A cover must protect the encoder at the back of a servo motor from knocks and water jets, and carry the encoder's cable connector. It closes on a flat plate 95 mm across, with an O-ring between radii 37.9 and 40 mm, a centring lip of 33.85 mm radius and 2 mm height, and M3 screws at radius 43.5 (30°, 150°, 270°); the encoder inside is 66 mm across at its foot, 50 higher up, and with its wiring reaches 37 mm from the plate, while the space behind ends at 60 mm. The connector points to 90°, centred 23.7 mm from the plate, its gasket seated 50 mm from the axis, with a 38.1 mm square flange, M3 holes 29.4 mm apart and a 28.6 mm tail with solder cups reaching 12 mm behind the flange; 20,000 a year.

The cover is a thin shell with a side boss, needed 20,000 times a year, so it is die-cast in A380. The die parts at the flange's face, and a slide forms the connector's pocket. Only the two seal faces are milled, and the holes drilled and tapped.

The wall is 2.3 mm and the total height 43.3, which leaves 41 mm inside for encoder and wiring. Core and outside taper by about 1° for release. The 2.5 mm flange takes the three screws outside the O-ring.

The boss is 42 mm wide and level with the connector's seat at 50 mm. Its 32 mm square pocket opens into the cover, so the wires pass through it to the encoder. The corners keep solid metal for M3 threads 6.5 mm deep. A relief cores out the foot of the boss, outside the O-ring. Low lengthwise ribs, 12° apart, run round the rest of the shell.

The part in FreeCAD (millimetres):

```python
"""Encoder cover."""

import math
import FreeCAD as App
import Part
from FreeCAD import Vector

DRAFT = 1
STOCK = 0.5
FRAME = 100
BODY_LENGTH = 153.3
FRONT_THICK = 14
HOUSING_LENGTH = 84
REAR_THICK = 9
SIGNAL_Z = -133.7
SHELL_HOLES = 29.4
POCKET = 32
POCKET_BOSS_R = 4.2
M3_HOLE = 3.4
PLATE_D = 95
PLATE_THICK = 3
COVER_SCREW_R = 43.5
COVER_FLANGE_THICK = 2.5
COVER_RING = (39.5, 6)
COVER_R = 36.3
COVER_WALL = 2.3
COVER_BARREL = 38
COVER_CROWN_R = 25
COVER_RIB = (2.6, 1.7)  # width and height
COVER_RIB_PITCH = 12
COVER_RIBS = 25
BOSS_WIDTH = 42
BOSS_R = 4
BOSS_TAP_DEPTH = 6.5
POCKET_FLOOR = 27
HOUSING_END_Z = -FRONT_THICK - HOUSING_LENGTH
PLATE_Z = HOUSING_END_Z - REAR_THICK
COVER_Z = PLATE_Z - PLATE_THICK
COVER_HEIGHT = BODY_LENGTH + COVER_Z

ORIGIN = Vector(0, 0, 0)
X_AXIS = Vector(1, 0, 0)
Z_AXIS = Vector(0, 0, 1)
UPRIGHT = App.Rotation(X_AXIS, 90)  # x stays, y becomes z, the normal is -y


def polar(radius, angle):
    return radius * math.cos(math.radians(angle)), radius * math.sin(math.radians(angle))


def turned(point, angle):
    return polar(math.hypot(*point), math.degrees(math.atan2(point[1], point[0])) + angle)


def lean(depth, angle=DRAFT):
    return depth * math.tan(math.radians(angle))


COVER_SCREWS = [polar(COVER_SCREW_R, 30 + 120 * k) for k in range(3)]
SHELL_SCREWS = [(x * SHELL_HOLES / 2, y * SHELL_HOLES / 2) for x in (-1, 1) for y in (-1, 1)]
TAP_DRILL = {2: 1.6, 2.5: 2.05, 3: 2.5, 4: 3.3, 6: 5}


def outline(points, placement=App.Placement()):
    """A closed outline through (x, y), or (x, y, radius) where the corner is round."""
    places = [placement.multVec(Vector(p[0], p[1], 0)) for p in points]
    corners = []
    for i, point in enumerate(points):
        p = places[i]
        if len(point) == 2:
            corners.append((p,))
            continue
        radius = point[2]
        back = (places[i - 1] - p).normalize()
        ahead = (places[(i + 1) % len(places)] - p).normalize()
        half = back.getAngle(ahead) / 2
        reach = radius / math.tan(half)
        middle = (back + ahead).normalize() * (radius / math.sin(half) - radius)
        corners.append((p + back * reach, p + middle, p + ahead * reach))
    edges = []
    for i, corner in enumerate(corners):
        if len(corner) == 3:
            edges.append(Part.Arc(*corner).toShape())
        following = corners[(i + 1) % len(corners)]
        edges.append(Part.LineSegment(corner[-1], following[0]).toShape())
    return Part.Wire(edges)


def section(points):
    """Half a section about Z, through (radius, z)."""
    return Part.Face(outline(points, App.Placement(ORIGIN, UPRIGHT)))


def inset(points, distance):
    """A counterclockwise outline of round corners, moved inward."""
    moved = []
    for i, (x, y, radius) in enumerate(points):
        before, after = points[i - 1], points[(i + 1) % len(points)]
        u = Vector(x - before[0], y - before[1], 0).normalize()
        v = Vector(after[0] - x, after[1] - y, 0).normalize()
        step = distance / (1 + u.dot(v))
        convex = u.cross(v).z > 0
        moved.append((x - (u.y + v.y) * step, y + (u.x + v.x) * step,
                      radius - distance if convex else radius + distance))
    return moved


def tapered(points, placement, amount, taper):
    """An outline extruded along its normal, narrowing by the taper angle."""
    end = placement * App.Placement(Vector(0, 0, amount), App.Rotation())
    return Part.makeLoft([outline(points, placement), outline(inset(points, lean(amount, taper)), end)], True, True)


def drill_depth(d, depth):
    """A blind thread is drilled three pitches deeper than it is tapped."""
    return depth + 3 * (d - TAP_DRILL[d])


def tapped_hole(d, depth):
    """A blind tapped hole, from z = 0 downward, ending in the drill's point."""
    core, floor = TAP_DRILL[d] / 2, -drill_depth(d, depth)
    profile = section([(0, 0), (d / 2, 0), (d / 2, -depth), (core, -depth), (core, floor), (0, floor - lean(core, 20))])
    return profile.revolve(ORIGIN, Z_AXIS, 360)


def pocket():
    """The room under a receptacle, with a boss in each corner."""
    half, boss = POCKET / 2, SHELL_HOLES / 2 - POCKET_BOSS_R
    quarter = [(half, boss, 1), (boss, boss, POCKET_BOSS_R), (boss, half, 1)]
    return [(*turned(p[:2], 90 * k), p[2]) for k in range(4) for p in quarter]


COVER_ROOM_R = COVER_R - COVER_WALL
SIGNAL_HEIGHT = COVER_Z - SIGNAL_Z


def cover_room():
    """What the cover's core forms."""
    profile = section([(0, -STOCK), (COVER_ROOM_R, -STOCK),
                       (COVER_ROOM_R - lean(COVER_BARREL, 1.2), COVER_BARREL - 1.6, 1.5),
                       (COVER_CROWN_R - 0.5, COVER_HEIGHT - COVER_WALL, 8), (0, COVER_HEIGHT - COVER_WALL)])
    return profile.revolve(ORIGIN, Z_AXIS, 360)


def cover_relief():
    """It cores out the boss's foot, outside the O-ring"""
    points = [(-18, 47.5, 1.5), (-18, 36.3, 1.5), (-7, 41.5, 20), (7, 41.5, 20), (18, 36.3, 1.5), (18, 47.5, 1.5)]
    return tapered(points, App.Placement(Vector(0, 0, -STOCK), App.Rotation()), 5.5, 3)


def cover_pocket():
    """What the slide forms under the receptacle."""
    top = FRAME / 2 + STOCK
    return tapered(pocket(), App.Placement(Vector(0, top, SIGNAL_HEIGHT), UPRIGHT), top - POCKET_FLOOR, 1.5)


def encoder_cover_casting():
    """Parted at the flange's face."""
    ring_r, ring_top = COVER_RING
    width, height = COVER_RIB
    taper, half = lean(COVER_BARREL - ring_top), BOSS_WIDTH / 2
    profile = section([(0, -STOCK), (PLATE_D / 2, -STOCK), (PLATE_D / 2 - 0.15, COVER_FLANGE_THICK, 0.5),
                       (ring_r + 0.2, COVER_FLANGE_THICK, 0.5), (ring_r, ring_top, 0.5), (COVER_R, ring_top),
                       (COVER_R - taper, COVER_BARREL), (COVER_CROWN_R, COVER_HEIGHT), (0, COVER_HEIGHT)])
    casting = profile.revolve(ORIGIN, Z_AXIS, 360)
    # Ribs all round, but for the boss
    ends = []
    for z, less in ((ring_top, 0), (COVER_BARREL, taper)):
        tip, root, side = COVER_R + height - less, COVER_R - 1 - less, (width - less) / 2
        ends.append(outline([(root, -side - 0.3), (tip, -side + 0.2, 0.5), (tip, side - 0.2, 0.5), (root, side + 0.3)],
                            App.Placement(Vector(0, 0, z), App.Rotation())))
    rib = Part.makeLoft(ends, True, True)
    ribs = [rib.rotated(ORIGIN, Z_AXIS, COVER_RIB_PITCH * (k - (COVER_RIBS - 1) / 2) - 90) for k in range(COVER_RIBS)]
    casting = casting.multiFuse(ribs).removeSplitter()
    # Boss for the receptacle
    narrow = half - lean(COVER_HEIGHT)
    boss = Part.Face(outline([(-half, -STOCK), (half, -STOCK), (narrow, COVER_HEIGHT, BOSS_R), (-narrow, COVER_HEIGHT, BOSS_R)],
                             App.Placement(Vector(0, FRAME / 2 + STOCK, 0), UPRIGHT)))
    casting = casting.fuse(boss.extrude(Vector(0, 10 - FRAME / 2, 0))).removeSplitter()
    casting = casting.cut(cover_relief())
    casting = casting.cut(cover_room())
    return casting.cut(cover_pocket())


cover = encoder_cover_casting()
cover = cover.common(Part.makeBox(FRAME, FRAME, FRAME, Vector(-FRAME / 2, -FRAME / 2, 0)))
for x, y in COVER_SCREWS:
    cover = cover.cut(Part.makeCylinder(M3_HOLE / 2, COVER_FLANGE_THICK, Vector(x, y, 0)))
hole = tapped_hole(3, BOSS_TAP_DEPTH)
for x, z in SHELL_SCREWS:
    place = App.Placement(Vector(x, FRAME / 2, SIGNAL_HEIGHT + z), App.Rotation(X_AXIS, -90))
    cover = cover.cut(hole.transformed(place.toMatrix()))

result = cover.removeSplitter()
Part.show(result)
```
